Inside a robot's base, a flat band of cables 48 mm high and 8 mm thick stands on edge and rolls round a fixed pedestal as the drum above turns ±170°. Something fixed must carry the band's lower edge; the band weighs under 1 kg. Taking the pedestal's axis as origin, the pedestal has a radius of 68 mm at this height. A ledge on the turning drum takes over from radius 160, and its top is 3 mm above the base's posts. Two posts with M5 threads stand at (−98, 78) and (34, 128), where the band never passes, and two plain ones at (±85, −85). A rib, 20 mm wide here, rises through this level along +y, with a 3 mm lead beside it at x = 17. The harness, 25 mm across, climbs on the rib's other side near x = −42. Beyond it, a cast pad for the band's clip stands out from the pedestal to radius 70.6, and reaches x = −65.3. Yearly need: 800.

A light cable band needs a smooth, level floor that meets the drum's ledge without a step. The ledge is 3 mm above the posts, so 3 mm sheet lying on them comes out flush. On four posts, DC01 of that thickness is stiff enough for a band of under 1 kg. It is laser-cut flat, with no bends, and zinc-plated, since paint would wear off under the moving cables.

The ring runs from radius 70 to 152. That is 2 mm off the pedestal and 8 mm off the ledge, which turns.

A straight-sided gap from x = −68 to x = 21 lets the rib, the switch lead and the climbing harness through. With its side at x = −66 it would clear the clip's pad by only 0.7 mm, which is less than a rough casting may vary, and the ring could foul the pad. So the gap runs out to x = −68, which leaves 2.7 mm. Its four corners are rounded 3 mm so that they don't cut into a cable. Laser cutting leaves the sheet's top edges sharp, and the band's lowest cable rolls across the outer one, so they are rounded 0.5 mm all round before plating. Two 5.5 mm holes take the screws; on the other two posts the ring just rests.

The part in CadQuery (millimetres):

```python
"""Loop tray."""

import math
import cadquery as cq

CLEAR = {3: 3.4, 4: 4.5, 5: 5.5, 6: 6.6, 8: 9, 10: 11, 16: 18}
LOOP_TRAY = (70, 152, 3)
LOOP_TRAY_GAP = (-68, 21)  # 2.7 clear of the cast pad

TRAY_SCREWS = [(-98, 78), (34, 128)]

inner, outer, thick = LOOP_TRAY
left, right = LOOP_TRAY_GAP

piece = (
    cq.Workplane("XY")
    .moveTo(left, math.sqrt(outer**2 - left**2))
    .threePointArc((0, -outer), (right, math.sqrt(outer**2 - right**2)))
    .lineTo(right, math.sqrt(inner**2 - right**2))
    .threePointArc((0, -inner), (left, math.sqrt(inner**2 - left**2)))
    .close()
    .extrude(thick)
    .edges("|Z")
    .fillet(3)
)
piece = (
    piece.faces(">Z")
    .workplane(origin=(0, 0, thick))
    .pushPoints(TRAY_SCREWS)
    .hole(CLEAR[5])
)
piece = piece.faces(">Z").edges().fillet(0.5)  # the band rolls across the outer edge

result = piece
```
